This part carries torque from a reducer up through a fixed neck into a robot arm. The datum is the reducer's output face; heights are upward.

- Output: a 23 mm recess, 2 mm deep, and eight M3 threads on a 34 mm circle. Inside it an 18 mm shaft end spins, 1 mm above the datum.
- Fixed housing round the part: 54 mm bore up to 8.5 mm, then a 25 mm bore up to 68 mm.
- Arm bridge: a 24 mm recess from 72 mm up to its floor at 73.96 mm, with a 0.46 mm shim under that floor. It has six M3 screws on an 18 mm circle from 30 degrees, and two 3 mm dowels on that circle at 0 and 180 degrees.
- A 12 mm cable tube comes up the middle and is held in the part as far as 14 mm.
- Torque: 5.4 N m rated, 18 N m peak, reversing, without play.
- 150 a year.

The fixed neck leaves 25 mm, so the shaft is 23.96 mm outside, with about 0.5 mm of air. Its bore is 12.03 mm, a bonded seat for the cable tube. At 18 N m the shear stress is only 7 MPa. The dowels decide the material: each takes 18 / (2 × 0.009) = 1000 N, or 61 MPa on a hole 5.5 mm deep, with 1.5 mm of wall beside it. I turn it from 303.

The flange is 44 mm across and 4 mm thick. With 3 mm screw heads it reaches 7 mm, under the roof at 8.5 mm. Below it a narrow ring centres the part in the output's recess, and a relief of 19.2 mm, 2 mm deep, clears the spinning shaft by 0.6 mm at the side and 1 mm above.

The top ends at 73.5 mm and enters the bridge by 1.5 mm, where it is centred.

CAD program (CadQuery, mm):

```python
"""Reach shaft."""

import math
import cadquery as cq

PITCH = {3: 0.5, 4: 0.7, 5: 0.8, 6: 1.0, 12: 1.0}  # ISO metric; M12 is fine
CLEAR = {3: 3.4, 4: 4.5, 5: 5.5, 6: 6.6}  # ISO 273, medium
FIT, GLUE = 0.04, 0.03  # play of a pilot and of a bonded seat
REAM_STOCK = 0.2
PIN_TIGHT = 2.98
PIN_DEEP = 5.5
REACH_UNIT = dict(size=14, od=74, pcd=64, n=8, body=54, depth=26, out_z=19, length=52.5, bore=14, shaft=18, out_d=45, out_pcd=34, in_d=27, in_pcd=20.5)
REACH_GUARD = (12, 410, 512)
HEAD_SEAT = 479
REACH_OUT = HEAD_SEAT + REACH_UNIT["out_z"]
SHAFT_D = 24
SHAFT_FLANGE = 4
SHAFT_PCD = 18
LOWER_Z = 516
LEDGE_TOP = 54
PILOT = 1.5


def polar(radius, angle):
    return radius * math.cos(math.radians(angle)), radius * math.sin(math.radians(angle))


def ring(pcd, count, start=0):
    return [polar(pcd / 2, start + 360 * k / count) for k in range(count)]


SHAFT_SCREWS = ring(SHAFT_PCD, 6, 30)
SHAFT_PINS = ring(SHAFT_PCD, 2)


def drilled(body, points, z, diameter, depth):
    holes = cq.Workplane("XY", origin=(0, 0, z)).pushPoints(points).circle(diameter / 2).extrude(-depth)
    return body.cut(holes)


def tapped(body, points, z, size, depth):
    body = drilled(body, points, z, size, depth)
    return drilled(body, points, z, round(size - PITCH[size] + 0.01, 1), depth + 3 * PITCH[size])


def reamed(body, points, z, diameter, depth):
    body = drilled(body, points, z, diameter, depth)
    return drilled(body, points, z, round(diameter) - REAM_STOCK, depth + 1)


def section(*corners):
    """Half the section of a turned piece, from corners (diameter, z) or (diameter, z, chamfer)."""
    points = [cq.Vector(c[0] / 2, c[1], 0) for c in corners]
    outline = []
    for k, corner in enumerate(corners):
        near = (points[k - 1], points[(k + 1) % len(points)])
        outline += [points[k] + (p - points[k]).normalized() * corner[2] for p in near] if len(corner) > 2 else [points[k]]
    return cq.Workplane("XZ").polyline([(p.x, p.y) for p in outline]).close()


def output_pilot(unit, bore_d):
    """Corners of the ring that centres a piece in a reducer's output, clear of the spinning input shaft."""
    return (bore_d, 2), (unit["shaft"] + 1.2, 2), (unit["shaft"] + 1.2, -PILOT), (unit["shaft"] + 5 - FIT, -PILOT, 0.3), (unit["shaft"] + 5 - FIT, 0)


top, guard_seat = LOWER_Z + LEDGE_TOP + PILOT - REACH_OUT, REACH_GUARD[0] + GLUE
shaft = section(
    *output_pilot(REACH_UNIT, guard_seat),
    (REACH_UNIT["out_d"] - 1, 0, 0.3),
    (REACH_UNIT["out_d"] - 1, SHAFT_FLANGE, 0.3),
    (SHAFT_D - FIT, SHAFT_FLANGE),
    (SHAFT_D - FIT, top, 0.3),
    (guard_seat, top),
).revolve(360, (0, 0, 0), (0, 1, 0))
shaft = drilled(shaft, ring(REACH_UNIT["out_pcd"], REACH_UNIT["n"]), SHAFT_FLANGE, CLEAR[3], SHAFT_FLANGE)
shaft = tapped(shaft, SHAFT_SCREWS, top, 3, 7)
shaft = reamed(shaft, SHAFT_PINS, top, PIN_TIGHT, PIN_DEEP)

result = shaft
```
